Job: join one end of each of a servo stator's twelve coils into a common star point.

- It lies in an insulating groove of mean radius 53 mm, 1 mm wide and 2.8 mm deep. The groove is 351° long, closed for 9° about 0°.
- Twelve enamelled wires of 0.355 mm come up at 18° and every 30° from there, 0.9 mm inside the groove's middle. Each must be held, then fused on by a tool that needs the joint at least 1.4 mm above the groove's rim.
- Current: 2.2 A peak per coil; size for a whole phase, 8.7 A.
- Four ribs of the earthed housing pass 6.5 mm above the groove's floor, at 0°, 90°, 180° and 270°. Between them the housing's wall lies 9.5 mm above that floor.
- Varnished in place, up to 155 °C.
- Yearly need: 20,000.

A ring blanked from sheet would waste its whole middle. This one is stamped as a straight copper strip with its terminals on one edge, then rolled to radius 53 mm and tinned.

The strip is 0.8 mm thick and 2.4 mm high, so it drops into the 1 mm groove and stays below its rim. Its 1.9 mm² carries 8.7 A at 4.5 A/mm². It spans 350°, and the groove's closed part keeps it from turning.

Twelve forks, 3.2 mm wide, rise to 5.4 mm. Their tips end 1.1 mm below the level of the housing's ribs and stand between them, at least 12° from each. The bare copper so keeps 4.1 mm from the housing, both from fork to wall and from strip to rib. Each has a slit 0.7 mm wide and 2 mm deep, whose middle lies 1.6 mm above the rim for the fusing tool. The wire bends over into it and the fork is pressed shut, so the joint is held before it is fused.

The part in FreeCAD (millimetres):

```python
"""Star ring."""

import math
import FreeCAD as App
import Part
from FreeCAD import Vector

TEETH = 12
BUS_SECTION = (0.8, 2.4)
BUS_PITCH = 3.5
BUS_RADII = {name: 42.5 + k * BUS_PITCH for k, name in enumerate(("U", "W", "V", "Star"))}
BUS_GAP = 10  # degrees
BUS_FORK = (3.2, 5.4, 0.7, 2)  # width, height, slit, depth of the slit: it stands clear of the ribs and takes one coil end
COIL_END_ANGLE = 3  # from the tooth's middle

TOOTH_ANGLES = [(k + 0.5) * 360 / TEETH for k in range(TEETH)]
COIL_ENDS = [(name, angle + side * COIL_END_ANGLE) for k, angle in enumerate(TOOTH_ANGLES) for name, side in (("Star", -1), ("UVW"[k % 3], 1))]


def bus_terminals(name):
    """Angles of a ring's forks, seen from the rear."""
    return sorted(-angle % 360 for ring, angle in COIL_ENDS if ring == name)


def hoop(radius, thick, z_low, z_high, angle, arc):
    """A part of a ring, about an angle."""
    r_in, r_out = radius - thick / 2, radius + thick / 2
    profile = Part.Face(Part.makePolygon([
        Vector(r_in, 0, z_low),
        Vector(r_out, 0, z_low),
        Vector(r_out, 0, z_high),
        Vector(r_in, 0, z_high),
        Vector(r_in, 0, z_low),
    ]))
    strip = profile.revolve(Vector(0, 0, 0), Vector(0, 0, 1), arc)
    return strip.rotated(Vector(0, 0, 0), Vector(0, 0, 1), angle - arc / 2)


name = "Star"

r, (thick, high), forks = BUS_RADII[name], BUS_SECTION, bus_terminals(name)
fork_w, fork_h, slit, slit_l = BUS_FORK

# a ring as high as the forks, cut down between them and slit in their middles
ring = hoop(r, thick, 0, fork_h, 180, 360 - BUS_GAP)
pitch = 360 / TEETH
cuts = []
for angle in forks:
    cuts.append(hoop(r, 2 * thick, high, fork_h + 1, angle + pitch / 2, pitch - math.degrees(fork_w / r)))
    cuts.append(hoop(r, 2 * thick, fork_h - slit_l, fork_h + 1, angle, math.degrees(slit / r)))

result = ring.cut(cuts)
Part.show(result)
```
